- Back panel of a delivery robot's upper body. It covers the electronics, lets them breathe and holds the staff's controls. It's the first thing a technician takes off.
- Datum: the robot's centre and the floor.
- Fixing: six M4 nuts in a sheet-metal lip 215 mm behind the centre, 163 mm to each side, at 300, 570 and 860 mm height.
- Side skins end 188.5 mm behind the centre, the cap starts at 906 mm height, the base ends at 232 mm. Corners continue the sides' 62 mm radius. The robot is 420 mm wide; its back lies 245 mm behind the centre at the middle and is crowned at a radius of 2,000 mm, in line with the cap.
- Controls: a 22 mm emergency stop that stands 23 mm off its panel, two 19 mm buttons, a 12 mm data port, an 8 mm charging socket. Backing into a wall mustn't press the stop.
- Inside: a 60 mm fan (holes 50 mm square) and a speaker (holes 76 mm apart).
- 3,000 a year.

The stop button decides the upper part. It stands 23 mm high, so I sink all the controls in one recess, 216 × 64 mm, whose floor lies 23 mm under the skin. The button ends flush, and a wall can't press it.

Air comes in low and leaves high: 24 slots at 310 mm height, and eight in front of the fan at 735 mm. Eight more serve the speaker beside it. Each is 3.5 × 38 mm, too narrow for a finger.

The fan stands on bosses about 12 mm off the skin. Left open, the sides of that gap would have 4 × 60 × 12 mm, about 2,900 mm², while its eight slots have only 1,040 mm², so much of the warm air would turn back inside. A square collar on the skin therefore closes the gap. It is 61 mm wide inside and reaches in to 226 mm behind the centre, so it laps the fan's edge by 3 mm and leaves only 0.5 mm round it, about 120 mm² in all. It is 1.5 mm thick at its rim and 1.8 mm at the skin, 60% of the wall, to keep sink marks off the back. It draws the same way as the bosses.

At the screws the skin lies about 22 mm behind the fixing lip, so all six sit in wells that reach down to it. Short M4 screws then clamp a 2.4 mm floor straight against the lip, and the skin isn't pulled in. Three level ribs stiffen the tall panel between the openings.

It is 3 mm ABS. Recess, wells, slots, the fan's collar and the bosses for fan and speaker all point the same way, so a large but plain mould opens straight.

CAD program (CadQuery, mm):

```python
"""Rear cover. The origin is the robot's centre on the floor, but the robot's rear is drawn toward -y, and is called the front below.
Turn the part by 180 degrees about z to fit it."""

import math
import cadquery as cq

SIDES = (1, -1)
CLEARANCE = {2.9: 3.2, 3: 3.4, 3.5: 3.9, 4: 4.5, 5: 5.5, 6: 6.6, 8: 9}  # holes for screws
PILOT = {2.9: 2.3, 3.5: 2.8}  # cored holes for thread-forming screws
BOSS_D = {2.9: 5.8, 3.5: 6.8}
HALF_W = 210
HALF_D = 245
CORNER_R = 62
CROWN_R = 2000  # of front and back
CORNER_X = HALF_W - CORNER_R
WALL = 3
WELL_WALL = 2.4  # floor of a screw well
WELL_R = 4.6
WELL_COVE = 0.7
COVE = WALL / 2  # radius of a moulding's inside corners
DRAFT = 1  # degrees
DEEP_DRAFT = 0.6  # degrees, on long faces
TOWER_Z = 233  # lower edge of the tower
SHOULDER_Z = 905  # upper edge of side shells and rear cover
CAP_Z = 906
WRAP_Y = 190  # where the rear cover ends
SERVICE = (216, 64)  # the buttons' recess
SERVICE_Z = 830
SERVICE_Y = 222
STOP_HOLE = 22.3  # IEC 60947-5-1, 22 mm
BUTTON_HOLE = 19.2
BUTTON_X = 52
PORT_HOLE = 12.2
JACK_HOLE = 8.2
PORT_X = 88  # the debug port on the left, the charge socket on the right
COVER_SCREWS = [(s * 163, z) for z in (300, 570, 860) for s in SIDES]  # x, z
FAN_AT = (-60, 735)  # x, z
FAN_PITCH = 50  # 60 mm fan
FAN_COLLAR = (61, 1.5)  # width inside, and thickness, at its rim
FAN_COLLAR_Y = 226  # its rim laps the fan's edge by 3 mm
SPEAKER_AT = (60, 735)  # x, z
SPEAKER_PITCH = 76
COVER_BOSS_Y = 229
VENT = (3.5, 38)  # one slot
VENT_PITCH = 7
GRILLE_SLOTS = 8
INLET_SLOTS = 24
INLET_Z = 310
COVER_RIB_Z = (400, 490, 650)
COVER_LIP = 12
TRAY_BACK = 215


def tan(degrees):
    return math.tan(math.radians(degrees))


def grid(across, along, centre=(0, 0)):
    """The four corners of a hole pattern."""
    return [(centre[0] + a * across / 2, centre[1] + b * along / 2) for b in SIDES for a in SIDES]


SPEAKER_SCREWS = [(SPEAKER_AT[0] + s * SPEAKER_PITCH / 2, SPEAKER_AT[1]) for s in SIDES]


def front(y, at=(0, 0)):
    """The upright plane at y: its axes are x and z, and it looks toward -y."""
    return cq.Workplane("XZ", origin=(at[0], y, at[1]))


def rounded(width, height, r):
    return cq.Sketch().rect(width, height).vertices().fillet(r)


def nose(inset, z=0):
    """The front half of the plan at height z, so far inside the skin."""
    r, turn = CORNER_R - inset, math.asin(CORNER_X / (CROWN_R - CORNER_R))
    centre_y = CROWN_R - HALF_D - (CROWN_R - CORNER_R) * math.cos(turn)

    def corner(angle):
        return CORNER_X + r * math.sin(angle), centre_y - r * math.cos(angle)

    crown, middle = corner(turn), corner((turn + math.pi / 2) / 2)
    side = (CORNER_X + r, centre_y)
    return (
        cq.Workplane("XY", origin=(0, 0, z))
        .moveTo(-side[0], 0)
        .lineTo(-side[0], side[1])
        .threePointArc((-middle[0], middle[1]), (-crown[0], crown[1]))
        .threePointArc((0, inset - HALF_D), crown)
        .threePointArc(middle, side)
        .lineTo(side[0], 0)
        .close()
    )


def holes(y, points, d, reach=6):
    """Cutters for holes through the wall that lies at y."""
    return front(y).pushPoints(points).circle(d / 2).extrude(reach, both=True)


def well(y, points, grow, reach=30):
    """The room of screw wells whose heads sit at y, made larger by grow."""
    return (
        front(y + grow)
        .pushPoints(points)
        .circle(WELL_R + grow)
        .extrude(reach, taper=-DRAFT)
        .faces(">Y")
        .edges()
        .fillet(WELL_COVE + grow)
    )


def pocket(size, z, y, grow, reach=30):
    """The room of a flat-floored recess in a front wall, made larger by grow."""
    return (
        front(y + grow, (0, z))
        .placeSketch(rounded(size[0] + 2 * grow, size[1] + 2 * grow, 6 + grow))
        .extrude(reach, taper=-3 * DRAFT)
        .faces(">Y")
        .edges()
        .fillet(COVE + grow)
    )


def wrap(inset, z0, z1, edge, draft=DEEP_DRAFT):
    """The solid front of the tower between two heights, round both corners to y = -edge."""
    reach = HALF_D + 5 - edge
    close = reach * tan(draft)
    side = (
        cq.Workplane("YZ")
        .polyline([(-edge, z0), (-edge, z1), (-edge - reach, z1 - close), (-edge - reach, z0 + close)])
        .close()
        .extrude(HALF_W + 5, both=True)
    )
    return nose(inset, z0 - 5).extrude(z1 - z0 + 10).intersect(side)


def rib(inset, z, edge, lip):
    """A level rib behind a wrapped panel."""
    return wrap(inset + WALL / 2, z - 0.5, z + 0.5, edge + 4, -DEEP_DRAFT).cut(nose(inset + lip).extrude(CAP_Z))


def cover_room(wall):
    """What lies so far under the rear cover's skin, which is open below."""
    mouth_r = COVE + WALL - wall
    service_mouth = cq.selectors.BoxSelector(
        (-130, -HALF_D - 1, SERVICE_Z - 50), (130, -HALF_D + 10, SERVICE_Z + 50)
    )
    return (
        wrap(wall, TOWER_Z - 3 * wall, SHOULDER_Z - wall, WRAP_Y)
        .faces(">Z")
        .edges("not %LINE")
        .fillet(COVE)
        .cut(pocket(SERVICE, SERVICE_Z, -SERVICE_Y, wall))
        .edges(service_mouth)
        .fillet(mouth_r)
        .cut(well(-TRAY_BACK - WELL_WALL, COVER_SCREWS, wall * WELL_WALL / WALL))
        .edges()
        .filter(lambda e: abs(e.Center().x) > 155 and e.Center().y < -230)  # the wells' mouths
        .fillet(mouth_r)
    )


def bosses(y, points, screw, mid_wall, inside, reach=45):
    """Screw bosses whose seats lie at y, and their drafted cores. They rise into the wall, and are cored down to it."""
    posts = front(y).pushPoints(points).circle(BOSS_D[screw] / 2).extrude(reach, taper=-DEEP_DRAFT)
    pins = front(y).pushPoints(points).circle(PILOT[screw] / 2 + 0.05).extrude(reach, taper=DEEP_DRAFT)
    return posts.intersect(mid_wall), pins.intersect(inside)


def fan_collar(mid_wall, reach=20):
    """A square collar from the skin to the fan's edge, so that the warm air can't turn back inside. It thickens toward the skin, for draft."""
    width, t = FAN_COLLAR
    outer = (
        front(-FAN_COLLAR_Y, FAN_AT)
        .placeSketch(rounded(width + 2 * t, width + 2 * t, 4 + t))
        .extrude(reach, taper=-DEEP_DRAFT)
    )
    inner = front(-FAN_COLLAR_Y, FAN_AT).placeSketch(rounded(width, width, 4)).extrude(reach, taper=DEEP_DRAFT)
    return outer.cut(inner).intersect(mid_wall)


mid_wall = cover_room(WALL / 2)
inside = cover_room(WALL)

part = cover_room(0).cut(inside).cut(nose(COVER_LIP, SHOULDER_Z - 10).extrude(20))
for z in COVER_RIB_Z:
    part = part.union(rib(0, z, WRAP_Y, COVER_LIP))

posts, pins = bosses(
    -COVER_BOSS_Y, grid(FAN_PITCH, FAN_PITCH, FAN_AT) + SPEAKER_SCREWS, 3.5, mid_wall, inside, 20
)
part = part.union(posts).cut(pins).union(fan_collar(mid_wall))

for centre, count in ((FAN_AT, GRILLE_SLOTS), (SPEAKER_AT, GRILLE_SLOTS), ((0, INLET_Z), INLET_SLOTS)):
    part = part.cut(
        front(-HALF_D, centre)
        .rarray(VENT_PITCH, VENT_PITCH, count, 1)
        .slot2D(VENT[1], VENT[0], 90)
        .extrude(-8)
    )

part = (
    part.cut(holes(-SERVICE_Y, [(0, SERVICE_Z)], STOP_HOLE))
    .cut(holes(-SERVICE_Y, [(s * BUTTON_X, SERVICE_Z) for s in SIDES], BUTTON_HOLE))
    .cut(holes(-SERVICE_Y, [(-PORT_X, SERVICE_Z)], PORT_HOLE))
    .cut(holes(-SERVICE_Y, [(PORT_X, SERVICE_Z)], JACK_HOLE))
    .cut(holes(-TRAY_BACK, COVER_SCREWS, CLEARANCE[4]))
)

result = part
```
